A curved squeegee has a rubber blade on the outside of its plastic carrier. The blade must be held evenly along its length, and changed when it wears.

Sizes are from the centre of the arc, and up from the floor:

- Blade: 3 mm thick, outer face at radius 300, from the floor to 30 mm up, over 42.5 degrees each way.
- At least 12 mm of its height above the floor must stay free to bend.
- The carrier takes 2.9 mm self-tapping screws, 22.5 mm up, at 5, 21 and 40.5 degrees each way.
- Always wet, with detergent and grit.
- Needed: 2,000 a year.

Screw heads alone would pinch the rubber at six points and let it wave between them. A metal strip spreads their force. It stays wet and comes off with each blade, so it is stainless 304.

I make it 1 mm thick, thin enough to follow the carrier, and 15 mm high, from 15 to 30 mm above the floor. That backs the upper half of the blade and leaves 15 mm free. The widest gap between screws is 19.5 degrees, or 102 mm, and the outer ones sit 10.5 mm from the ends, where a blade would peel first.

The strip is cut flat by laser, with its holes, and then rolled to an inner radius of 300. It is about 446 mm long. The 3.4 mm holes give the screws 0.25 mm of play all round for errors in the rolling.

CAD program (CadQuery, mm):

```python
"""Rear strap. The centre of its arc is at x = -38, y = 0, and the floor at z = 0."""

import cadquery as cq

SQUEEGEE_X = -38
SQUEEGEE_R = (283, 297)
SQUEEGEE_HALF = 42.5
BLADE_T = (2, 3)
STRAP_T = 1
STRAP_Z = (15, 30)
STRAP_ANGLES = {"front": (-38, -24, -8, 8, 24, 38), "rear": (-40.5, -21, -5, 5, 21, 40.5)}
CLEAR = {3: 3.4, 3.5: 4.2, 4: 4.5, 5: 5.5, 8: 9, 10: 10.5, 12: 12.5}

AXIS = ((SQUEEGEE_X, 0, 0), (SQUEEGEE_X, 0, 1))


def swept(section, half=SQUEEGEE_HALF):
    """A (radius, z) section carried along the squeegee's arc."""
    return (
        cq.Workplane("XZ", origin=AXIS[0])
        .polyline(section)
        .close()
        .revolve(2 * half, (0, 0, 0), (0, 1, 0))
        .rotate(*AXIS, -half)
    )


def strip(r0, r1, z0, z1, angles):
    part = swept([(r0, z0), (r1, z0), (r1, z1), (r0, z1)])
    hole = (
        cq.Workplane("YZ", origin=(SQUEEGEE_X + r0 - 2, 0, (z0 + z1) / 2))
        .circle(CLEAR[3] / 2)
        .extrude(r1 - r0 + 4)
    )
    for angle in angles:
        part = part.cut(hole.rotate(*AXIS, angle))
    return part


result = strip(SQUEEGEE_R[1] + BLADE_T[1], SQUEEGEE_R[1] + BLADE_T[1] + STRAP_T, *STRAP_Z, STRAP_ANGLES["rear"])
```
